We need the soft middle of a small crawling robot, 50 a year. Air inside it must do three things: lengthen it by 15 mm, bend it sideways, and bend it up or down, 30 degrees each.

It sits between two end plugs whose faces are 52.9 mm apart. The plugs are 22 mm across, and the body should run flush with them. Each plug will reach 4 mm into whatever air rooms you choose and be bonded there.

A steel guard spring, 5 mm across, runs along the axis from end to end, with an air tube and wires inside it. Rings of 0.4 mm aramid thread can be tied round the outside; they must not slip or stand proud.

Air arrives at up to 40 kPa, with peaks of 50. The full 15 mm should come at about 34 kPa. Bending needs at least 12 N mm at 40 kPa.

Three directions of motion need three chambers, so three 2 mm webs at 120 degrees join the outer wall to a 1 mm wall round the 5 mm duct. One web points down, which leaves one chamber along the back for pitch. Each has 64 mm², centred 5.9 mm off the axis: 64 × 0.04 × 5.9 = 15 N mm in pitch, and 13 N mm in steering.

With 4 mm plugged at each end, 45 mm is free to stretch, by 33 %. At 34 kPa the push is 6.5 N on about 115 mm² of silicone, or 0.057 MPa. Only a very soft silicone, 10 Shore A, yields that far.

So soft a wall would balloon. It therefore has 23 closed grooves at 2.3 mm pitch, 0.8 mm deep, which sink the thread below the ribs and leave 1 mm of wall.

It is moulded in two halves that form the grooves. The section is constant, so the cores draw out from both ends.

The model, in build123d:

```python
"""Ribbed body. Silicone of 10 Shore A. All chambers at 34 kPa stretch it by 15 mm. It bends away from the fuller ones: the chamber on its back bends it down."""

import functools
from build123d import *

BODY_D = 22
ROOT_D = 20.4
BORE_D = 18.4
RIB_PITCH = 2.3
RIBS = 23
GROOVE_W = 1
BODY_L = RIBS * RIB_PITCH
WEBS, WEB_T = 3, 2  # one points down, so one chamber lies along the back and two along the belly
DUCT_D, DUCT_WALL = 5, 1


def rod(a, b, d):
    """A round bar, or the tool for a hole, from a to b."""
    a, b = Vector(a), Vector(b)
    return Solid.make_cylinder(d / 2, (b - a).length, Plane(a, z_dir=b - a))


def along_x(x0, x1, place, d):
    return rod((x0, *place), (x1, *place), d)


def flip(place):
    return (-place[0], place[1])


def chambers(gap=0):
    """The three air chambers between the webs, round the duct."""
    with BuildSketch() as rooms:
        Circle(BORE_D / 2 - gap)
        with PolarLocations(BORE_D / 4, WEBS, start_angle=-90):
            Rectangle(BORE_D / 2, WEB_T + 2 * gap, mode=Mode.SUBTRACT)
        Circle(DUCT_D / 2 + DUCT_WALL + gap, mode=Mode.SUBTRACT)
        fillet(rooms.vertices(), 0.8 - gap)
    return rooms.sketch


def grooves(count, root_d):
    """Closed grooves round x, one in each pitch from x = 0 on, with round roots and eased shoulders."""
    root, deep, w = root_d / 2, (BODY_D - root_d) / 2, GROOVE_W / 2
    with BuildPart() as rings:
        with BuildSketch(Plane.XZ):
            with BuildSketch(mode=Mode.PRIVATE) as groove:
                with BuildLine():
                    flank = [(0.3, root + 0.3 * deep), (w, root + 0.75 * deep), (w + 0.5, root + deep + 0.1)]
                    Spline(*[flip(p) for p in reversed(flank)], (0, root), *flank)
                    Polyline(flank[-1], (flank[-1][0], BODY_D), (-flank[-1][0], BODY_D), flip(flank[-1]))
                make_face()
            with Locations(*[((k + 0.5) * RIB_PITCH, 0) for k in range(count)]):
                add(groove.sketch)
        revolve(axis=Axis.X)
    return rings.part


@functools.cache
def ribbed_bar():
    with BuildPart() as bar:
        add(along_x(0, BODY_L, (0, 0), BODY_D))
        add(grooves(RIBS, ROOT_D), mode=Mode.SUBTRACT)
    return bar.part


def body_cores(x0, x1):
    """The room in the body from x0 to x1: the chambers and the duct."""
    with BuildPart() as cores:
        with BuildSketch(Plane.YZ.offset(x0)):
            add(chambers())
            Circle(DUCT_D / 2)
        extrude(amount=x1 - x0)
    return cores.part


with BuildPart() as body:
    add(ribbed_bar())
    add(body_cores(-1, BODY_L + 1), mode=Mode.SUBTRACT)

result = body.part
```
